Please design the rail that carries one side of the fan inside our filter unit. It fixes to a long wall of the housing, a 0.91 mm stainless sheet whose inner face is 286.6 mm from the centre line.

The fan hangs from the rail on its plate. It is fixed 250 mm from the centre line, at 65 and 270 mm either side of the middle of the length. At 410 mm either side, also 250 mm out, a baffle fixes to the rail's underside. The fan goes in and out from below through an opening 525 mm wide, and its fixings must be reached straight through that. Curved air guides on the plate reach 232.6 mm from the centre line, so stay outside them.

The fan with its plate weighs about 8 kg: 40 N a rail, or 120 N in a jolt. Two people lift the unit, so weight counts. Yearly need: 3,000.

An angle does this: one leg on the wall, and a foot for the fan to hang from. It is 5052 sheet, 2.28 mm thick, punched and bent once. The same rail in 304 would weigh three times as much.

The foot is 51 mm wide. It reaches 27 mm inside the edge of the opening, so a driver gets straight to the fixings, and stops 3 mm short of the air guides. Four holes of 7 mm take M5 rivet nuts. The 840 mm length runs 10 mm past the baffle's rivets.

The load hangs 32 mm from the bend. If only 100 mm of the foot carries the jolt, it sees 120 x 32 / (100 x 2.28² / 6) = 44 MPa, against a yield of about 190.

The upright leg is 60 mm high, with two rows of six rivets 34 mm apart. They turn the fan's moment into 120 x 36.6 / 34 = 129 N a row, about 22 N a rivet.

The model, in OpenSCAD:

```openscad
// Side rail. x = 0 is the wall's inner face, 286.6 mm from the housing's centre line, and the foot runs from it
// towards that line, along -x. y = 0 is the middle of the length; z = 0 is the foot's underside, and z points up.

$fn = 96;

THIN = 0.91;
HEAVY = 2.28;
NUT_HOLE = 7;  // M5
RIVET_HOLE = 3.3;
WIDTH = 575;
RAIL_L = 840;
RAIL_W = 51;
RAIL_H = 60;
RAIL_RIVET_UP = [16, 50];
RAIL_RIVET_Y = [-400, -240, -80, 80, 240, 400];
BAFFLE_RIVET_Y = 410;
DECK_SCREW_X = 250;
BEAM_SCREW_Y = 65;
DECK_SCREW_Y = 270;

screw_x = DECK_SCREW_X - WIDTH / 2 + THIN;

function arc(centre, r, from, to, steps = 24) =
    [for (i = [0 : steps])
        let (a = from + (to - from) * i / steps)
        centre + r * [cos(a), sin(a)]];

// Section of sheet with a square bend: inside radius t, outside radius 2 t.
module strip(t, w, h) {
    bend = [-2 * t, 2 * t];
    polygon(concat(
        [[-w, t], [-w, 0]],
        arc(bend, 2 * t, 270, 360),
        [[0, h], [-t, h]],
        arc(bend, t, 360, 270)
    ));
}

module pierce(d) {
    cylinder(d = d, h = 3 * HEAVY, center = true);
}

module rail() {
    difference() {
        rotate([90, 0, 0])
            linear_extrude(RAIL_L, center = true)
                strip(HEAVY, RAIL_W, RAIL_H);

        for (y = RAIL_RIVET_Y, z = RAIL_RIVET_UP)
            translate([THIN, y, z])
                rotate([0, 90, 0])
                    pierce(RIVET_HOLE);

        for (side = [-1, 1]) {
            translate([screw_x, side * BAFFLE_RIVET_Y, 0])
                pierce(RIVET_HOLE);
            for (y = [BEAM_SCREW_Y, DECK_SCREW_Y])
                translate([screw_x, side * y, 0])
                    pierce(NUT_HOLE);
        }
    }
}

rail();
```
